A small motor turns a robot's laser head through a round belt, and this is the pulley on the motor. Heights are from the motor's mounting face.

- Shaft: 2.52 mm, knurled, ending at 8 mm. The pulley must stay on it for life without slipping.
- Motor: 0.0006 N m at 2,400 rpm.
- Laser head: needs 0.003 N m at 300 rpm; the belt's pitch diameter there is 55 mm.
- Belt: polyurethane, 1.5 mm thick, stretched, its middle at 6.5 mm.
- Two screw heads stand up to 3.4 mm, and come within 6.5 mm of the axis.
- The robot's deck begins at 9.5 mm.
- Yearly need: 60,000.

Torque and speed bracket the size. To reach 0.003 N m the pitch diameter may be at most 55 x 0.0006 / 0.003 = 11 mm. To reach 300 rpm it must be at least 55 x 300 / 2,400 = 6.9 mm. I take 10 mm, so the groove's floor is 8.5 mm across.

The fit on the shaft decides the material. The grip comes from 0.02 mm of interference, and a moulded plastic bore would soon lose so little by creep. Free-cutting brass holds it. The part is turned from bar in one chucking, bore reamed and then parted off, so groove and bore run true to each other. Tumbling takes off the burrs that would cut the belt.

The groove is 2 mm wide for the 1.5 mm belt, with flanges 11 mm across that pass inside the screw heads. The pulley reaches from 3.9 to 8.5 mm, which gives about 4 mm of grip on the shaft.

The part in CadQuery (millimetres):

```python
"""Scanner pulley. z = 0 is the belt's middle, 6.5 above the motor's mounting face; BELT_Z is its height above the floor."""

import cadquery as cq

BELT_D = 1.5
BELT_Z = 69.5
BELT_PITCH = (55, 10)

PULLEY_Z, PULLEY_BORE = (BELT_Z - 2.6, BELT_Z + 2), 2.5

(z0, z1), floor = (z - BELT_Z for z in PULLEY_Z), (BELT_PITCH[1] - BELT_D) / 2
pulley = (
    cq.Workplane("XZ")
    .polyline([
        (PULLEY_BORE / 2, z0),
        (floor + 1.25, z0),
        (floor + 1.25, -1),
        (floor, -1),
        (floor, 1),
        (floor + 1.25, 1),
        (floor + 1.25, z1),
        (PULLEY_BORE / 2, z1),
    ])
    .close()
    .revolve(360, (0, 0), (0, 1))
)

result = pulley
```
